- Receives and holds an MPO-12 plug (IEC 61754-7) in the nose of an optical module.
- Datum: x back from the plane where the plug's side ridges are caught; y and z from the plug's axis.
- Plug: housing room 8.7 x 5.1, key 3.1 wide, on the module's heat-sink side (-z) and reaching 3.25 from the axis. The ridges are held 0.5 deep on each side. Its sleeve, bore 10.85 at least, then slides over whatever holds them.
- Ferrule: 6.4 x 2.5, face at x 8.3, to be carried by this part.
- Metal housing: mouth 13 x 8.6, with side seats at x 11.9 to 13.2, 14.4 across. A soft gasket lies behind x 13.1.
- Loads: 50 N pull on the plug; 12 N steady from its spring.
- -40 to 85 °C; 200,000 a year.

The plug is caught by two spring hooks, so the material must be both springy and stable. PPS with 40% glass fibre is moulded along the port's axis, and two blades through the back wall form the catches.

The hooks are 11.9 mm long and about 0.9 mm thick at the root. Opening by 0.5 mm strains them 1.5 x 0.93 x 0.5/11.9² = 0.5%. Their tips are 10.7 mm across, so the sleeve passes over them and locks them.

A funnel gathers plugs up to 0.4 mm off centre, and a key slot sets which way up they go. The back wall, 1.2 mm thick and 14.2 mm wide, forms ears for the housing's seats. Its ferrule hole is 0.02 mm undersize for a press fit.

At 50 N each hook tip has 26 MPa of tension. Bending from the offset catch adds to that, so the pull has to be tested.

The model, in FreeCAD:

```python
"""MPO socket. MPO port with funnel, key slot and two hooks, whose catches lie at x = 0; its floor grips the ferrule."""

import math

import FreeCAD as App
import Part
from FreeCAD import Vector

MT_W = 6.4
MT_H = 2.5
MT_L = 8
FLANGE_L = 2
PORT_W, PORT_H, PORT_R, KEY_W, KEY_Z = 8.7, 5.1, 0.9, 3.1, 3.25
MOUTH_Z = 4.3
CATCH_X, MATED = 2, 8.3
FACE_X = CATCH_X + MATED
BULKHEAD_X = FACE_X + MT_L - FLANGE_L
GASKET_SQUEEZED = 1.2
BACK_T, BACK_HALF = 1.2, 7.1
BACK_X = BULKHEAD_X - GASKET_SQUEEZED - BACK_T
SOCKET_L, SOCKET_HALF, SOCKET_DRAFT, SOCKET_GRIP = BACK_X - CATCH_X, 5.9, 0.55, 0.02
GUIDE_X, PORT_FLOOR, FUNNEL, KEY_FUNNEL, FUNNEL_L, SIDE_WINDOW = 0.5, MATED + 1, 0.9, 0.4, 1.6, 2.9
HOOK_Y, HOOK_ROOT_Y, HOOK_H, BARB_Y, BARB_L, BARB_BACK, BLADE = 4.8, 5.85, 2, 4.3, 1.4, 0.2, 0.65
HOOK_BACK_Y = 5.35  # 10.7 across, inside the sleeve's bore of 10.85 to 11.05
PLAY = 0.1


def across(x, half):
    """An outline across the socket at x, symmetric about z = 0."""
    points = [Vector(x, y, -z) for y, z in half] + [Vector(x, y, z) for y, z in half[::-1]]
    return Part.makePolygon(points + points[:1])


def widening(length):
    """How far each drafted wall moves over a length."""
    return length * math.tan(math.radians(SOCKET_DRAFT))


def drafted(start, end):
    """A solid with flat walls between two polygons."""
    a = [v.Point for v in start.OrderedVertexes]
    b = [v.Point for v in end.OrderedVertexes]
    walls = [Part.makePolygon([a[i - 1], a[i], b[i], b[i - 1], a[i - 1]]) for i in range(len(a))]
    return Part.makeSolid(Part.Shell([Part.Face(wire) for wire in [start, end] + walls]))


def both_sides(shape):
    """A shape together with its mirror image across y = 0."""
    return shape.fuse(shape.mirror(Vector(0, 0, 0), Vector(0, 1, 0)))


def rounded(x, width, height, r):
    """A rectangle with rounded corners."""
    y, z = width / 2 - r, height / 2 - r
    corners = []
    for i, (cy, cz) in enumerate([(y, z), (-y, z), (-y, -z), (y, -z)]):
        angles = [(i + part) * math.pi / 2 for part in (0, 0.5, 1)]
        corners.append([Vector(x, cy + r * math.cos(a), cz + r * math.sin(a)) for a in angles])
    edges = []
    for i, corner in enumerate(corners):
        edges.append(Part.Arc(*corner).toShape())
        edges.append(Part.LineSegment(corner[2], corners[(i + 1) % 4][0]).toShape())
    return Part.Wire(edges)


def plan(half, height):
    """A prism from -height to height, its outline symmetric about the module's middle."""
    points = [Vector(x, -y, -height) for x, y in half] + [Vector(x, y, -height) for x, y in half[::-1]]
    return Part.Face(Part.makePolygon(points + points[:1])).extrude(Vector(0, 0, 2 * height))


def socket_blades():
    """The two ways through the socket's back wall to the catches of its hooks."""
    length = SOCKET_L + BACK_T + 1
    sections = []
    for x, grow in ((BARB_BACK, 0), (BARB_BACK + length, widening(length))):
        z = (HOOK_H - 0.1) / 2 + grow
        sections.append(across(x, [(HOOK_Y - BLADE - grow, z), (HOOK_Y + grow, z)]))
    return both_sides(drafted(*sections))


def port_section(x, grow, key=False):
    """The room of the plug's housing, or of its key, across the port."""
    if key:
        y, height = KEY_W / 2 + grow, KEY_Z + grow
        points = [Vector(x, -y, -height), Vector(x, y, -height), Vector(x, y, 0), Vector(x, -y, 0)]
        return Part.makePolygon(points + points[:1])
    return rounded(x, PORT_W + 2 * grow, PORT_H + 2 * grow, PORT_R + grow)


high, z = 2 * (MOUTH_Z - PLAY), SIDE_WINDOW / 2

# Guides, whose corners wrap the plug's housing above and below the hooks
guide_l = SOCKET_L - GUIDE_X
grow = widening(guide_l)
socket = Part.makeLoft(
    [
        rounded(SOCKET_L, 2 * SOCKET_HALF, high, 1),
        rounded(GUIDE_X, 2 * (SOCKET_HALF - grow), high - 2 * grow, 1 - grow),
    ],
    True,
    True,
)

# Side windows: a straight channel that flares at 45 degrees from HOOK_Y outwards
outer = HOOK_Y + 2
channel, flare = [], []
for x, wider in ((GUIDE_X, grow), (SOCKET_L, 0)):
    inner = BARB_Y - 0.1 - wider
    channel.append(across(x, [(inner, z + wider), (outer, z + wider)]))
    low_z, high_z = (z + dy + wider * math.sqrt(2) for dy in (-0.3, 2))
    flare.append(across(x, [(HOOK_Y - 0.3, low_z), (outer, high_z)]))
window = drafted(*channel).fuse(drafted(*flare))
socket = socket.cut(both_sides(window))

for key, funnel in ((False, FUNNEL), (True, KEY_FUNNEL)):
    mouth = [port_section(0, widening(PORT_FLOOR) - 0.04, key), port_section(PORT_FLOOR, -0.04, key)]
    socket = socket.cut(drafted(*mouth) if key else Part.makeLoft(mouth, True, True))
    socket = socket.cut(
        Part.makeLoft(
            [port_section(GUIDE_X, funnel, key), port_section(GUIDE_X + FUNNEL_L, 0, key)],
            True,
            True,
        )
    )

# Hooks, tapered to pass into the plug's sleeve
sections = []
for x, narrower in ((SOCKET_L, 0), (-BARB_L, widening(SOCKET_L + BARB_L))):
    hook_z = HOOK_H / 2 - narrower
    sections.append(across(x, [(BARB_Y - 0.12 + narrower, hook_z), (HOOK_ROOT_Y - narrower, hook_z)]))
hooks = both_sides(drafted(*sections))
backs = [
    (-BARB_L, HOOK_BACK_Y - 0.2),
    (0.5 - BARB_L, HOOK_BACK_Y - 0.03),
    (GUIDE_X, HOOK_BACK_Y),
    (GUIDE_X + 0.6, HOOK_BACK_Y + 0.3),
    (SOCKET_L, HOOK_ROOT_Y - 0.01),
]
hooks = hooks.common(plan(backs, HOOK_H))
# Lead-in on the barbs, and the slope that lets the plug out once its sleeve is drawn back
for half in (
    [(-BARB_L, HOOK_Y), (-0.45, BARB_Y - 0.02)],
    [(-BARB_BACK, BARB_Y - 0.02), (BARB_BACK, HOOK_Y)],
):
    hooks = hooks.cut(plan(half, HOOK_H / 2))

wall = Part.Face(rounded(SOCKET_L, 2 * BACK_HALF, high, 0.5)).extrude(Vector(BACK_T, 0, 0))
socket = socket.fuse(hooks).fuse(wall).removeSplitter()
roots = [
    e
    for e in socket.Edges
    if abs(e.CenterOfMass.x - SOCKET_L) + abs(abs(e.CenterOfMass.y) - HOOK_ROOT_Y) < 0.02
    and abs(e.CenterOfMass.z) < z
]
socket = socket.makeFillet(0.4, roots)
socket = socket.cut(socket_blades())
grip_w, grip_h = MT_W - SOCKET_GRIP, MT_H - SOCKET_GRIP
grip = Part.makeBox(SOCKET_L + BACK_T - MATED, grip_w, grip_h, Vector(MATED, -grip_w / 2, -grip_h / 2))

result = socket.cut(grip).removeSplitter()
Part.show(result)
```
